Two proximity switches on the saddle of our surface grinder sense where the table reverses. They sit in coolant spray and grit. Please design a cover for them that a fitter can lift off without touching their setting.

Measure from the saddle's flat top, from the front of the upright dog plate behind the switches, and from the middle between the two.
- Switches: 12 in diameter, 29 up, 60 to each side. They point back through the plate, and their rear ends are 38 in front of it.
- Their bracket: 148 long, 42 high, standing from 13 to 49 in front of the plate.
- Cables: 4 thick. They turn down into a 10 hole in the saddle, 54 in front of the plate and in the middle.
- A speed lever's hub limits the depth to 78 in front of the plate.
- The plate's foot limits the length: it lies on the saddle from 106 to each side outward, 2 thick, and reaches 30 in front of the plate.
- For the cover's screws the saddle has two M5 threads, 95 to each side and 41 in front of the plate.

Nothing loads the cover. We need 200 a year.

The cover has to enclose a bracket, two switch ends and a cable hole, and come off over switches that stay put. At 200 a year a laser-cut and folded box in 1.5 mm DC01 needs no tool of its own; powder coating protects it from the coolant.

It is 170 long, 60 deep and 46 high. Inside, that leaves 2.5 over the bracket. The back stands 1 in front of the dog plate, and the front wall just takes in the cable hole, whose edge is 0.5 inside it.

The back has an opening 148 wide and 38 high for the switches, 3 above them. It runs out through the lower edge, so the cover lifts straight up past the switches; a closed window would trap them.

A lip of 18 at each end takes one M5 screw. The lips lie outside the box, where a key reaches the screws from above.

The part in build123d (millimetres):

```python
"""Sensor cover. z = 0 is the saddle's top and x = 0 the middle between the switches; y = 0 lies 31 in front of the dog plate, which is toward +y."""

import math
from typing import NamedTuple
from build123d import *

X, Y, Z = Vector(1, 0, 0), Vector(0, 1, 0), Vector(0, 0, 1)
SIDES = (-1, 1)
ADD, CUT = Mode.ADD, Mode.SUBTRACT
LOW = (Align.CENTER, Align.CENTER, Align.MIN)
SECTION = {"X": Plane.YZ, "Y": Plane.XZ, "Z": Plane.XY}  # outlines are (y, z), (x, z) and (x, y)
WAYS = {"X": X, "Y": Y, "Z": Z}
CLEARANCE = {3: 3.4, 4: 4.5, 5: 5.5, 6: 6.6, 8: 9, 10: 11, 12: 13.5, 16: 17.5, 20: 22}  # ISO 273 medium
COUNTERBORE = {3: 6.5, 4: 8, 5: 10, 6: 11, 8: 15, 10: 18, 12: 20, 20: 33}  # DIN 974


def axial(at, way):
    """The place of a round piece: its z along way, its x along X (along Y if it lies along X)."""
    return Location(Plane(at, x_dir=Y if abs(way.X) > 0.5 else X, z_dir=way))


def both(size):
    return -size, size


def grid(xs, ys, zs):
    return [(x, y, z) for x in xs for y in ys for z in zs]


class Screws(NamedTuple):
    """A pattern of like screws: the heads bear at seats in frame, the shanks point along way and pass through grip."""

    standard: str
    d: int
    length: int
    grip: float
    way: Vector
    seats: list
    frame: Location = Location()

    @property
    def places(self):
        return [self.frame * axial(seat, -self.way) for seat in self.seats]


SADDLE_Y = 280
SADDLE_Z = 700
FLOOR = Location()
SADDLE = Pos(0, SADDLE_Y, SADDLE_Z)
THIN = 1.5
APRON_Z = (28, 170)
SENSOR_BOX, SENSOR_BOX_SIZE = SADDLE * Pos(-115, -246, APRON_Z[1]), (170, 60, 46)
SENSOR_BOX_SCREWS = Screws("ISO7380", 5, 10, THIN, -Z, grid(both(95), [-10], [THIN]), SENSOR_BOX)
SENSOR_X = 60  # a dog overruns its own switch by up to 60, and stops well short of the other
SENSOR_WINDOW = both(SENSOR_X + 14)


def oblong(us, vs, r=0):
    (u0, u1), (v0, v1) = sorted(us), sorted(vs)
    return [(u0, v0, r), (u1, v0, r), (u1, v1, r), (u0, v1, r)]


def outline(corners):
    """The face inside corners (u, v) or (u, v, radius)."""
    points, ends, edges = [Vector(*c[:2]) for c in corners], [], []
    for k, (point, corner) in enumerate(zip(points, corners)):
        r = corner[2] if len(corner) > 2 else 0
        back, ahead = (points[k - 1] - point).normalized(), (points[(k + 1) % len(points)] - point).normalized()
        half = math.radians(back.get_angle(ahead)) / 2
        ends.append([point + way * (r / math.tan(half)) for way in (back, ahead)])
        if r:
            edges.append(Edge.make_three_point_arc(ends[k][0], point + (back + ahead).normalized() * (r / math.sin(half) - r), ends[k][1]))
    edges += [Edge.make_line(ends[k - 1][1], ends[k][0]) for k in range(len(ends)) if (ends[k - 1][1] - ends[k][0]).length > 1e-6]
    return Face(Wire.combine(edges)[0])


def prisms(axis, outlines, span, mode=ADD, place=FLOOR):
    """Outlines extruded along an axis over span."""
    way = WAYS[axis]
    faces = [place * Pos(way * min(span)) * SECTION[axis].location * outline(corners) for corners in outlines]
    extrude(faces, amount=abs(span[1] - span[0]), dir=(place * Pos(way)).position - place.position, mode=mode)


def prism(axis, corners, span, mode=ADD, place=FLOOR):
    prisms(axis, [corners], span, mode, place)


def folded(path, t, r=None):
    """The section of a bent sheet that lies to the left of path, with inside radius r (one thickness if left out)."""
    points, r = [Vector(*p) for p in path], r or t
    lefts = [Z.cross(b - a).normalized() for a, b in zip(points, points[1:])]
    near, far = [], []
    for k, point in enumerate(points):
        a, b = lefts[max(k - 1, 0)], lefts[min(k, len(lefts) - 1)]
        other, turn = point + (a + b) * (t / (1 + a.dot(b))), a.cross(b).Z
        radii = (0, 0) if abs(turn) < 1e-9 else (r + t, r) if turn > 0 else (r, r + t)
        near.append((point.X, point.Y, radii[0]))
        far.append((other.X, other.Y, radii[1]))
    return near + far[::-1]


def pan(w, h, depth, t, lip=0, place=FLOOR):
    """A folded box, open at z = 0 with its face at z = depth; the two side walls end in a lip, outward (+) or inward (-)."""
    a, b, bend = w / 2, h / 2, 2 * t
    sides = [(a, 0), (a, depth), (-a, depth), (-a, 0)]
    if lip:
        foot = t if lip > 0 else 0
        sides = [(a + lip, foot), (a, foot), *sides[1:3], (-a, foot), (-a - lip, foot)]
    prism("Y", folded(sides, t), both(b - bend), place=place)
    prism("X", folded([(b, 0), (b, depth), (-b, depth), (-b, 0)], t), both(a - bend), place=place)
    prisms("Z", [oblong(both(a), (s * b, s * (b - t))) for s in SIDES], (0, depth - bend), place=place)
    prisms("Z", [oblong((s * a, s * (a - t)), both(b - t - 0.5)) for s in SIDES], (bend if lip else 0, depth - bend), place=place)


def screw_holes(screws, piece, d, start, end):
    home = (screws.frame if piece is None else piece).inverse()
    with Locations(*[home * place * Pos(0, 0, -end) for place in screws.places]):
        Cylinder(d / 2, end - start, align=LOW, mode=CUT)


def clear(screws, piece=None, sunk=0):
    """Clearance holes for screws in the piece that stands at piece (the screws' own frame if left out), counterbored by sunk."""
    screw_holes(screws, piece, CLEARANCE[screws.d], 0, screws.grip)
    if sunk:
        screw_holes(screws, piece, COUNTERBORE[screws.d], -sunk, 0)


wide, deep, high = SENSOR_BOX_SIZE
with BuildPart() as cover:
    pan(wide, deep, high, THIN, 18)
    prism("Y", oblong(SENSOR_WINDOW, (-5, 38), 3), (deep / 2 - THIN, deep / 2), CUT)
    clear(SENSOR_BOX_SCREWS)

result = cover.part
```
